The position sensor of a vacuum pump sends its signal out through a BNC connector. A plate carries this connector and closes the opening in the pump's aluminium base.

- Base: a flat 33 mm wide and 30 mm high at radius 99.5 mm. In it are a 17 mm bore and, centred on the bore, four M3 threads on a 23 mm square. From the bore's axis the flat reaches 15.8 mm towards the next socket and 17.3 mm the other way.
- Seal: an O-ring of 19 mm bore and 2 mm cord, in a groove of the base that reaches 24.5 mm across.
- Beside it, 18° round the base, sits another socket 29 mm wide.
- Connector: thread 9.53 mm, outer flange 16 mm across, and an inner nut 14.7 mm over its corners. It comes with its own seal against the plate.
- The connector's shell carries the cable screen, which is earthed only at the controller. It must not touch the base.
- Air outside, 0.1 mbar inside, 80 °C bake.
- 400 plates a year.

The plate must insulate as well as seal, which rules out metal. PCTFE insulates, takes up almost no water, outgasses little and stays solid at 80 °C. It is milled from sheet; 400 a year would not pay for a mould.

A 29 mm square covers the 24.5 mm seal groove with 2.25 mm to spare on each side, and leaves about 2.5 mm to the neighbouring socket. Its back is plain, since the groove is in the base.

The connector sits in a 9.53 mm hole on the centre, which its own seal closes. Its nut then hangs in the middle of the 17 mm bore with about 1.2 mm of space at its corners, so the shell stays insulated there too. Four 3.4 mm holes take the M3 screws, whose heads stay more than 5 mm from the connector's flange. The atmosphere presses with at most 0.1013 × π/4 × 24.5² = 48 N, little for a plate 5 mm thick.

CAD program (FreeCAD, mm):

```python
"""Coax plate."""

import FreeCAD as App
import Part
from FreeCAD import Vector

SOCKET_W = 29
SOCKET_HOLES = 23
COAX_PLATE_T = 5
SOCKET_CORNER = 3
BNC_THREAD = 9.53
CLEAR = {3: 3.4, 4: 4.5, 5: 5.3, 6: 6.6, 8: 9}  # clearance holes for screws


def socket_flange(thickness):
    flange = Part.makeBox(SOCKET_W, SOCKET_W, thickness, Vector(-SOCKET_W / 2, -SOCKET_W / 2, 0))
    corners = [
        e for e in flange.Edges
        if e.BoundBox.ZLength > thickness / 2
    ]
    flange = flange.makeFillet(SOCKET_CORNER, corners)
    holes = [
        Part.makeCylinder(CLEAR[3] / 2, thickness + 2, Vector(x, y, -1))
        for x in (-SOCKET_HOLES / 2, SOCKET_HOLES / 2)
        for y in (-SOCKET_HOLES / 2, SOCKET_HOLES / 2)
    ]
    return flange.cut(holes)


plate = socket_flange(COAX_PLATE_T)
plate = plate.cut(Part.makeCylinder(BNC_THREAD / 2, COAX_PLATE_T + 2, Vector(0, 0, -1)))

result = plate
Part.show(result)
```
